The outdoor door of a tall cabinet is latched at its middle, top and bottom by one handle. This rod links the handle's latch plate to the top; an identical one goes to the bottom. Lengths count from the rod's pin with the latch thrown. Depths count from the back of the latch plate, positive toward the door.

- The pin is 7.8 mm thick and stands in the 4.76 mm latch plate; the rod lies behind that plate.
- Unlatching draws the pin back 35 mm and moves it 35 mm sideways.
- A guide on the door at 856.5 mm has an opening 22 mm wide, from depth -1.9 to +6.3.
- The rod must catch behind a fixed steel lip. The lip's edge is at 878.5 mm and its back at depth +5.0. A shelf blocks the way at 907.5 mm.
- The rod should pull the door in against its sponge seal.
- A person may tug a shut corner with 300 N.
- Damp air; the rod slides at every use.
- 600 a year, two per door.

At the pin the rod lies behind the latch plate, but at its tip it must run just behind the lip, almost 5 mm nearer the door. A flat bar with a shallow joggle does both. It is cut from 6.35 mm steel, 19 mm wide, and steps over by 4.9 mm between 90 and 150 mm from the pin.

The tip is 900.5 mm from the pin. Thrown, it lies 22 mm behind the lip and 7 mm short of the shelf; drawn back 35 mm, it clears the lip by 13 mm.

The face toward the lip is bevelled at 20° over the last 15 mm, down to a nose of 0.8 mm. A door that stands slightly open is drawn in as the rod advances.

A 300 N tug acts 22 mm beyond the guide: 300 x 22 / (19 x 6.35² / 6) = 52 MPa. The 8 mm hole leaves the pin 0.2 mm of play. The rod is zinc-plated, since paint would scrape off in the guide.

The model, in FreeCAD:

```python
"""Latch rod. Its tip is bevelled, so that it draws the door in."""

import FreeCAD as App
import Part
from FreeCAD import Vector
from math import cos, radians, sin, tan

PLATE = 4.76
BAR = 6.35
BEND_R = 8
LINK_PIN = 8
DOOR_FOOT = 245
DOOR_TOP = 2200
DOOR_MID = (DOOR_FOOT + DOOR_TOP) / 2
COLLAR_TOP = 2168
LIP = 32
LATCH_THROW = 35
EAR_W = 22
ROD_BITE = 22  # thrown, a latch rod lies so far behind its lip, and ends 7 short of the shelf
ROD_REACH = COLLAR_TOP - LIP + ROD_BITE - DOOR_MID
ROD_L, ROD_W, ROD_JOGGLE = ROD_REACH - LATCH_THROW, 19, (90, 150)
ROD_TIP, ROD_BEVEL = PLATE - BAR + 0.8, 20
PX = Vector(1, 0, 0)


def folded(face, t, r):
    """Section of a folded sheet. The points follow one face; the metal lies to their left."""
    ways = [(b - a).normalize() for a, b in zip(face, face[1:])]
    lefts = [PX.cross(w) for w in ways]
    back = [p + (m + n) * (t / (1 + m.dot(n))) for p, m, n in zip(face, lefts[:1] + lefts, lefts + lefts[-1:])]
    outer = [a.cross(b).x > 0 for a, b in zip(ways, ways[1:])]
    face_radii = [0] + [r + t if o else r for o in outer] + [0]
    back_radii = [0] + [r if o else r + t for o in outer] + [0]

    points = face + back[::-1]
    radii = face_radii + back_radii[::-1]
    edges = []
    last = points[-1]
    for i, (p, radius) in enumerate(zip(points, radii)):
        if radius == 0:
            edges.append(Part.LineSegment(last, p).toShape())
            last = p
            continue
        m = (p - points[i - 1]).normalize()
        n = (points[i + 1] - p).normalize()
        half = m.getAngle(n) / 2
        start = p - m * (radius * tan(half))
        middle = p + (n - m).normalize() * (radius * (1 / cos(half) - 1))
        end = p + n * (radius * tan(half))
        edges.append(Part.LineSegment(last, start).toShape())
        edges.append(Part.Arc(start, middle, end).toShape())
        last = end
    return Part.Face(Part.Wire(edges))


def latch_rod_blank():
    x = -ROD_W / 2
    face = [
        Vector(x, ROD_L, PLATE),
        Vector(x, ROD_JOGGLE[1], PLATE),
        Vector(x, ROD_JOGGLE[0], -0.1),
        Vector(x, -EAR_W / 2, -0.1),
    ]
    rod = folded(face, BAR, BEND_R).extrude(PX * ROD_W)
    return rod.cut(Part.makeCylinder(LINK_PIN / 2, 40, Vector(0, 0, -20)))


tip = Vector(-20, ROD_L, ROD_TIP)
slope = Vector(0, -cos(radians(ROD_BEVEL)), sin(radians(ROD_BEVEL)))
bevel = Part.Face(Part.makePolygon([tip, tip + Vector(0, 0, BAR), tip + slope * 20, tip])).extrude(PX * 40)

result = latch_rod_blank().cut(bevel)
Part.show(result)
```
